A motor's steel front flange and aluminium rear bracket are separated by a plastic housing, so one conductor must join both of them, the laminated core and the connection board to protective earth. Seen from the flange's rear face, the bracket's front face is 27.3 mm away; each has a 2 mm reamed hole, 3 mm deep, on a line 19.03 mm from the motor's axis. Between them the core's flat back lies 18 mm from the axis, from 4.8 to 20.6 mm, and the board, with a 2.3 mm hole, from 24.6 to 25.4 mm. An O-ring of 2 mm bore seals it at each face. It will be buried in resin, sees about 100 °C and must keep its contact for life; 60,000 a year.

A straight pin does all four jobs, because both holes, the core's back and the board's hole share one line. It is brass, tinned so that it solders to the core's sheet edges and to the board.

The diameter is 2.06 mm. That gives 0.06 mm of interference in the reamed holes, where the ends are knurled to bite into the metal, so each contact is metal on metal with no plastic to relax. A plain end would have to be squeezed by up to 3 %, and brass yields below 0.5 %, so it could jam before it was home. The knurl is therefore sixteen straight grooves, 0.15 mm deep and 2.06 mm over the crests, with room for about three times the metal that stands proud of the hole's size. They stop 0.15 mm inside each hole, because the O-rings need a smooth pin. The diameter also fills the O-rings' bores, and its side just touches the core's back, 18 mm from the axis, for the solder.

The length is 32.3 mm: 27.3 between the faces and 2.5 mm in each hole. Each hole keeps 0.5 mm free beyond the pin, so the housing closes on its faces before the pin bottoms. Both ends taper over 0.6 mm to find their holes, and each hole's mouth has a chamfer 0.15 mm deep, which leaves 1.75 mm of each end at full diameter to grip. Heading from wire makes it with almost no waste, and the dies press the grooves into both ends.

The part in build123d (millimetres):

```python
"""Earth link, on its own axis along Z. The flange's rear face is at Z = 5 and the bracket's front face at Z = 32.3."""

import functools
from build123d import *

LEAD_IN = 0.3
FLANGE_T = 5
LINK_D = 2.06
LINK_GRIP = 2.5
LINK_GROOVES = 16  # the knurl on each end
LINK_GROOVE_DEEP = 0.15
HOUSING_END = 32.3


def link_profile():
    """Radius and distance, from the flange's end to the bracket's."""
    r, front, rear = LINK_D / 2, FLANGE_T - LINK_GRIP, HOUSING_END + LINK_GRIP
    return [(0, front), (r - LEAD_IN, front), (r, front + 2 * LEAD_IN), (r, rear - 2 * LEAD_IN), (r - LEAD_IN, rear), (0, rear)]


@functools.cache
def make_earth_link():
    with BuildPart() as link:
        with BuildSketch(Plane.XZ):
            Polygon(*link_profile(), align=None)
        revolve(axis=Axis.Z)
        for end, way in ((FLANGE_T - LINK_GRIP, 1), (HOUSING_END + LINK_GRIP, -1)):  # knurl, which ends at the foot of the hole's chamfer, clear of the O-ring
            with BuildSketch(Plane.XY.offset(end)):
                with PolarLocations(LINK_D / 2, LINK_GROOVES):
                    RegularPolygon(LINK_GROOVE_DEEP, 4)
            extrude(amount=way * (LINK_GRIP - LEAD_IN / 2), mode=Mode.SUBTRACT)
    return link.part


result = make_earth_link()
```
